Please design the guide housing for a vertical column, 90 mm in diameter, that rises 60 mm and turns half a turn each cycle. It carries a beam with rotors above a machine table. Thirty a year.

Datum: column axis and table top.
- The column runs in two bronze bushes, 90 × 100 × 50, bored with 0.12 play. A wiper 90 × 100 × 8 keeps metal dust out from above.
- The table is 60 thick with a rough opening of 118. It has six M10 threads on a circle of 144, the first at 30°, and two 8 mm dowels standing 12 proud at x = ±72.
- Neighbouring screw heads begin 94 from the axis.

Load: one 3 kg rotor hangs 265 out, giving 7.8 Nm, and pulls outward with 31 N at 435 above the table. Below the table, the lift carries about 48 kg by a rod 125 beside the axis, giving 59 Nm, and the swivel drive's peak of 110 Nm is held by a guide rod 215 from the axis, 342 below the table top. Play may not shift the rotor's height by more than 0.2 mm either way.

Load hardly matters here. The rotor puts about (7.8 + 13.1) / 0.176 = 119 N on the upper bush and 119 − 31 = 88 N on the lower. The lift adds 59 / 0.176 = 335 N to each. The guide rod pushes with 110 / 0.215 = 512 N, so far down that the lower bush sees 512 × (342 + 187) / 176 = 1,539 N. Even if all three acted the same way, that bush would carry 1,960 N, or 0.44 N/mm² on its 90 × 50, and bronze bears over ten times that. Tilt does matter. I set the bushes as far apart as a 220 mm tall collar allows, 226 over their outer ends. The 0.12 of play then moves a rotor 265 out by 0.12 × 265 / 226 = 0.14 mm.

The part is turned from C45 in two chuckings. Bushes press in from each end against shoulders, where the bore narrows from 100 to 95; the wiper sits above the upper one. The wall round the bushes is 7.5 mm.

A 170 × 20 flange takes the six screws and stays inside the neighbours' 94 mm radius. The lower end hangs 15 into the table with clearance, since that opening is rough.

The dowels locate instead: one in a round hole, the other in a slot pointing at the first, 0.04 wider than the dowel. The pair sets the angle without fighting over distance.

The part in CadQuery (millimetres):

```python
"""Collar."""

import cadquery as cq

SLOT_PLAY, SLOT_FLOAT = 0.04, 1  # a dowel beside a spigot or another dowel lies in a slot: its play across, and its room each way along
TABLE_DOWEL_PROUD = 12
COLLAR_D, COLLAR_H, COLLAR_PCD, BUSH_D, BUSH_H, WIPER_H = 115, 220, 144, 100, 50, 8
COLLAR_DOWELS = [(-COLLAR_PCD / 2, 0), (COLLAR_PCD / 2, 0)]
METRIC = {3: (0.5, 3.4, 6.5, 5.5), 4: (0.7, 4.5, 8, 7), 5: (0.8, 5.5, 10, 8.5), 6: (1, 6.6, 11, 10), 8: (1.25, 9, 15, 13),
          10: (1.5, 11, 18, 16), 12: (1.75, 13.5, 20, 18), 16: (2, 17.5, 25, 24), 20: (2.5, 22, 33, 30)}


def turned(profile):
    """Revolves (diameter, z) corners about the z axis."""
    return cq.Workplane("XZ").polyline([(d / 2, z) for d, z in profile]).close().revolve(360, (0, 0, 0), (0, 1, 0))


def dowel_slot(pair, d, depth):
    """The slot for the second of two locators. It points at the first, so that it sets the angle and leaves their distance free."""
    width = d + SLOT_PLAY
    return cq.Workplane("XY").pushPoints(pair[1:]).slot2D(2 * SLOT_FLOAT + width, width).extrude(depth)


BUSHES_Z = (-14, COLLAR_H - WIPER_H - BUSH_H)

low, high = BUSHES_Z[0] + BUSH_H, BUSHES_Z[1]  # shoulders for the bushes
collar = turned([(BUSH_D + 1, -15), (COLLAR_D - 2.1, -15), (COLLAR_D - 0.1, -14), (COLLAR_D - 0.1, 0), (170, 0), (170, 19), (168, 20), (COLLAR_D, 20),
                 (COLLAR_D, COLLAR_H - 2), (COLLAR_D - 4, COLLAR_H), (BUSH_D + 1, COLLAR_H), (BUSH_D, COLLAR_H - 0.5),
                 (BUSH_D, high), (BUSH_D - 5, high), (BUSH_D - 5, low), (BUSH_D, low), (BUSH_D, -14.5)])
collar = collar.cut(cq.Workplane("XY").polarArray(COLLAR_PCD / 2, 30, 360, 6).circle(METRIC[10][1] / 2).extrude(20))
collar = collar.cut(cq.Workplane("XY").pushPoints(COLLAR_DOWELS[:1]).circle(8 / 2).extrude(20))
collar = collar.cut(dowel_slot(COLLAR_DOWELS, 8, TABLE_DOWEL_PROUD + 1))

result = collar
```
